Inside the thin sheet mask of a display animal's head, the right side needs a dark lining that backs the mask against a gripping hand, with the visible ear growing out of it. It mounts on a frame plate by one M3 screw. From that screw, at the plate's outer face, the mask's flat crown is 10 mm above; its temple falls away outward at 42°, and its cheek hangs 9 to 11 mm outward. The temple is open for the ear from 11 mm behind the screw to 5 mm ahead at its widest, and from 9 mm behind to 2 mm ahead next to the crown. A hinge with a 4.5 mm radius turns 19 mm behind and 11.5 mm below, and a 5.5 mm hexagonal post stands above the screw on the head's middle line. The grip is about 15 N. Indoors, up to 35 °C; 200 a year.

Lining and ear in one piece is an awkward shape for any tool but an easy one to print, and dark PLA copes with 35 °C.

The lining is one constant section, 27 mm long, that follows the mask about 0.5 mm inside crown and temple, then drops as a 2.5 mm wall behind the cheek. Printed standing on its rear end, the layers lie in the plane of that section. A squeeze then bends the wall along the layers instead of prising them apart: 15 N on a 13 mm lever is about 9 MPa. The ear's rear face then overhangs almost level, about 14 mm above the bed, and needs support under it.

The ear rises from the temple slope as a tapering point. The lower rear corner is cut away for the hinge, and a notch at the top clears the post.

Plastic creeps under a screw, so the 2.3 mm floor has a 5.2 mm hole for a metal bush, which takes the screw's force. A pocket 7.4 mm wide gives room for the bush's flange and the screw's head.

The part in FreeCAD (millimetres):

```python
"""Right ear. The origin lies on the outer face of the mask's crown, on the head's middle line; x points forward, z up and -y outward. The screw meets the plate's outer face at (35.5, -15, -10.8)."""

import math
import FreeCAD as App
import Part
from FreeCAD import Vector

BAR_T = 2
BRASS_T = 0.8
PIVOT_D = 5  # tightened to 0.6 N m, the bush's end bears 130 MPa, under half of its yield
END_PLAY = 0.15  # a side: the same bush also carries swinging 2 mm bars elsewhere, and is this much longer than they are thick
BUSH_FLANGE_D = 7
JOURNAL_L = BAR_T + 2 * END_PLAY
FRAME_INSIDE = 26
FRAME_Y = (FRAME_INSIDE + BAR_T) / 2
FRAME_FACE = FRAME_Y + BAR_T / 2
PRINT_PLAY = 0.2
CROWN_SCREW = 35.5
TEMPLE_FLAP = 42
POST_L = 6
BEAM_W = 8
BEAM_DROP = BRASS_T + POST_L + BEAM_W / 2
EAR_REAR, EAR_FRONT, EAR_FLOOR = 12.5, 39.5, JOURNAL_L  # a pivot bush in the floor takes the screw's force
EAR_DROP = 16
EAR_SECTION = [(0.2, -1.3), (13, -1.3), (23.5, -10.8), (23.5, -29), (21, -29), (21, -EAR_DROP), (FRAME_FACE, -EAR_DROP), (FRAME_FACE, -5.8), (12.5, -4), (0.2, -4)]
EAR_ROOT = [(27.3, 15.2, -3.8), (36.3, 15.2, -3.8), (38.4, 17.5, -5.9), (36.5, 22.3, -10.2), (26, 22.3, -10.2)]
EAR_TIP = Vector(29, 23, 4.5)


def polygon(points):
    return Part.makePolygon(points + points[:1])


def prism(points, direction):
    return Part.Face(polygon(points)).extrude(direction)


def make_left_ear():
    """A dark lining that backs the head shell's temple and cheek against a hand's grip, with the ear that stands out through its temple."""
    ear = prism([Vector(EAR_REAR, y, z) for y, z in EAR_SECTION], Vector(EAR_FRONT - EAR_REAR, 0, 0))
    pivot_room = [(EAR_REAR, -EAR_DROP), (EAR_REAR + 5, -EAR_DROP), (EAR_REAR + 19, -30), (EAR_REAR, -30)]  # clears the head's pivot
    ear = ear.cut(prism([Vector(x, 0, z) for x, z in pivot_room], Vector(0, 2 * FRAME_FACE, 0)))

    base = Vector(*EAR_ROOT[0])
    slope = Vector(0, math.sin(math.radians(TEMPLE_FLAP)), math.cos(math.radians(TEMPLE_FLAP)))
    root = [Vector(*p) for p in EAR_ROOT]
    root = [p - slope * (p - base).dot(slope) for p in root]
    tip = [EAR_TIP + (p - EAR_TIP) * 0.14 for p in root]
    ear = ear.fuse(Part.makeLoft([polygon(root), polygon(tip)], True, True)).removeSplitter()

    post_room = [(CROWN_SCREW - 5.5, 0), (EAR_FRONT + 1, 0), (EAR_FRONT + 1, 10.5)]  # clears the crown's post
    ear = ear.cut(prism([Vector(x, y, 0) for x, y in post_room], Vector(0, 0, -5)))

    along_y = Vector(0, 1, 0)
    ear = ear.cut(Part.makeCylinder((PIVOT_D + PRINT_PLAY) / 2, 2 * EAR_FLOOR, Vector(CROWN_SCREW, FRAME_FACE, -BEAM_DROP), along_y))
    # room for the bush and the screw's head
    r = BUSH_FLANGE_D / 2 + PRINT_PLAY
    floor = FRAME_FACE + EAR_FLOOR
    slot = Part.makeCylinder(r, 10, Vector(CROWN_SCREW, floor, -BEAM_DROP), along_y)
    slot = slot.fuse(Part.makeBox(10, 10, 2 * r, Vector(CROWN_SCREW, floor, -BEAM_DROP - r))).removeSplitter()
    return ear.cut(slot).removeSplitter()


result = make_left_ear().mirror(Vector(0, 0, 0), Vector(0, 1, 0))
Part.show(result)
```
